This piece closes the front end of a long sheet housing beside and above a stone table. Inside, a machine's bridge runs back and forth.

Datum: the table's top front right corner; x right, y back, z up. The housing's left wall stands on the table, outer face at x -193.3. The right wall has its outer face at x 178.3 and reaches down to z -303. Both walls are 3 mm thick, begin at y 3 and end at z 183.3 in inward lips, with an open slot between for the bridge's column. They have M4 threads at y 29: on the left at z 30 and 150, on the right at z -260 and 150.

At its foremost stop the column's front is at y 75. The cap should end flush with the table's front and cover the slot as far as is safe. It sees only dust and hands. 100 a year.

Nothing loads this cap, so 1.5 mm DC01 is enough, laser cut, folded and powder coated to match the walls.

The front panel is L-shaped, because the housing sits partly on the table and partly beside it. It follows the stone's corner with a 1 mm gap and lies between y 0 and 1.5, flush with the table.

Three flanges fold back from it, over the top and down both sides. They lap outside the walls with 0.2 mm of play, so cut edges are hidden and the cap pulls the two walls to their distance. The side ones are 58 mm deep, which puts the screws at mid-flange. The top one covers the slot's front end and is only 50 mm deep, which leaves 75 - 50 = 25 mm to the column at its foremost stop. ISO 13854 asks for at least that much, so that a finger in the slot isn't crushed between the column and the flange's edge; at 58 mm, like the sides, the gap would be only 17 mm. The bottom has no flange. Four clearance holes of 4.5 mm meet the wall threads.

The model, in CadQuery:

```python
"""Front cap. The origin is the table's top front left corner, 1385 to the left of the brief's datum."""

import cadquery as cq

UP = (0, 0, 1)
RIGHT = (1, 0, 0)
LEFT = (-1, 0, 0)
BACK = (0, 1, 0)
CLEAR = {3: 3.4, 4: 4.5, 5: 5.5, 6: 6.6, 8: 9, 10: 11}
TABLE_W = 1385
TABLE_T = 300
TABLE_TOP = 725
HOUSING_X, HOUSING_TOP = (1190, 1565), 910
SHEET = 1.5
BEND_R = 1.5
WALL_T = 3
FRONT_CAP_D = 58
FRONT_CAP_TOP_D = 50  # leaves a finger 25 to the column at its foremost stop


def flange(start, end, outward, inward, height, t=SHEET, r=BEND_R):
    """A flange on a panel's outer edge from start to end; it stands toward inward."""
    normal = cq.Vector(outward).cross(cq.Vector(inward))
    reach = (cq.Vector(end) - cq.Vector(start)).dot(normal)
    return (
        cq.Workplane(cq.Plane(origin=start, xDir=outward, normal=normal))
        .moveTo(-2 * (r + t), 0)
        .lineTo(-(r + t), 0)
        .tangentArcPoint((0, r + t), relative=False)
        .lineTo(0, height)
        .lineTo(-t, height)
        .lineTo(-t, r + t)
        .tangentArcPoint((-(r + t), t), relative=False)
        .lineTo(-2 * (r + t), t)
        .close()
        .extrude(reach)
    )


(left, right), top, low, inset = HOUSING_X, HOUSING_TOP - TABLE_TOP, -TABLE_T - WALL_T, SHEET + BEND_R

part = (
    cq.Workplane("XZ")
    .polyline([
        (left + inset, 1),
        (TABLE_W + 1, 1),
        (TABLE_W + 1, low),
        (right - inset, low),
        (right - inset, top - inset),
        (left + inset, top - inset),
    ])
    .close()
    .extrude(-SHEET)
    .union(flange((left + inset, 0, top), (right - inset, 0, top), UP, BACK, FRONT_CAP_TOP_D))
    .union(flange((left, 0, 1), (left, 0, top - inset), LEFT, BACK, FRONT_CAP_D))
    .union(flange((right, 0, low), (right, 0, top - inset), RIGHT, BACK, FRONT_CAP_D))
)

# screw holes in the side flanges
for x, heights, depth in ((left, (30, 150), SHEET), (right, (-260, 150), -SHEET)):
    part = part.cut(
        cq.Workplane("YZ", origin=(x, 0, 0))
        .pushPoints([(FRONT_CAP_D / 2, z) for z in heights])
        .circle(CLEAR[4] / 2)
        .extrude(depth)
    )

result = part
```
